Between a 230 V winding and the earthed iron core of a motor, each slot needs a lining; that makes 21,600 a year. Measured from the motor's axis, the slot has a flat root 3.8 mm wide at radius 42 and widens to 7.9 mm at radius 59.5, with 0.5 mm corners. There it closes to a 2.2 mm opening through which the wire is laid.

The core is 31.85 mm long, and an insulator 2.5 mm thick with the same slot shape lies on each end. The shortest way from wire to iron along any surface must be 2.5 mm, at the core's ends and at the slot's opening. The coils and the needle that winds them share the slot's width, so every tenth counts. The coils hold the lining in place, and varnish fixes it later. After winding, a film wedge 7 mm wide, 0.5 mm thick and as long as the lining slides in between the coils and the tooth tips and shuts the slot.

Space goes to copper, so this is film: PET, 0.25 mm thick. A moulded sleeve of that wall, almost 37 mm long, would be hard to fill. A flat blank cut by laser and folded four times over a hot former needs no mould, and the folds take the slot's 0.5 mm corners.

The length is 36.85 mm, so it stands 2.5 mm out of the core at each end. That is the required surface distance, and it ends flush with the end insulators.

The last two folds turn inward as lips under the tooth tips and stop at the 2.2 mm opening. They cover the iron that the outermost turns would otherwise face, and leave the way free for the wire. At their edges only the film's 0.25 mm would part a stray wire from the iron, so the wedge must lie under them: round its edge (0.5 mm), along the lip (2.4 mm) and over the lip's edge (0.25 mm) the way is about 3 mm.

CAD program (build123d, mm):

```python
"""Slot liner. Folded film that lines a slot, covers both tooth tips up to the opening, and stands out of the stack at both ends."""

from math import cos, radians, tan
from build123d import *

SLOTS = 27
SLOT_ANGLE = 360 / SLOTS
SHEET_T, SHEETS = 0.35, 91
STACK_L = SHEETS * SHEET_T
STATOR_OD = 123
TOOTH_W, SLOT_ROOT, SLOT_NECK, SLOT_OPENING, SLOT_R = 6, 42, 59.5, 2.2, 0.5
CREEPAGE = 2.5              # basic insulation at 230 V: the least way from winding to earth, through air or along a surface
LINER_T, LINER_L = 0.25, STACK_L + 2 * CREEPAGE


def slot_corners():
    """One side of a slot that lies along +x: root, neck of the tooth, opening, and a point beyond the rim."""
    half = radians(SLOT_ANGLE / 2)
    root, neck = ((x, x * tan(half) - TOOTH_W / 2 / cos(half)) for x in (SLOT_ROOT, SLOT_NECK))
    return [root, neck, (SLOT_NECK, SLOT_OPENING / 2), (STATOR_OD / 2 + 0.6, SLOT_OPENING / 2)]


with BuildPart() as liner:
    with BuildSketch():
        root, neck, _, _ = slot_corners()
        Polygon(*[(x, -y) for x, y in (root, neck)], neck, root, align=None)
        wall = fillet(vertices(), SLOT_R)
        add(offset(wall, -LINER_T, mode=Mode.PRIVATE), mode=Mode.SUBTRACT)
        with Locations((SLOT_NECK, 0)):
            Rectangle(3, SLOT_OPENING, mode=Mode.SUBTRACT)
    extrude(amount=LINER_L)

result = liner.part
```
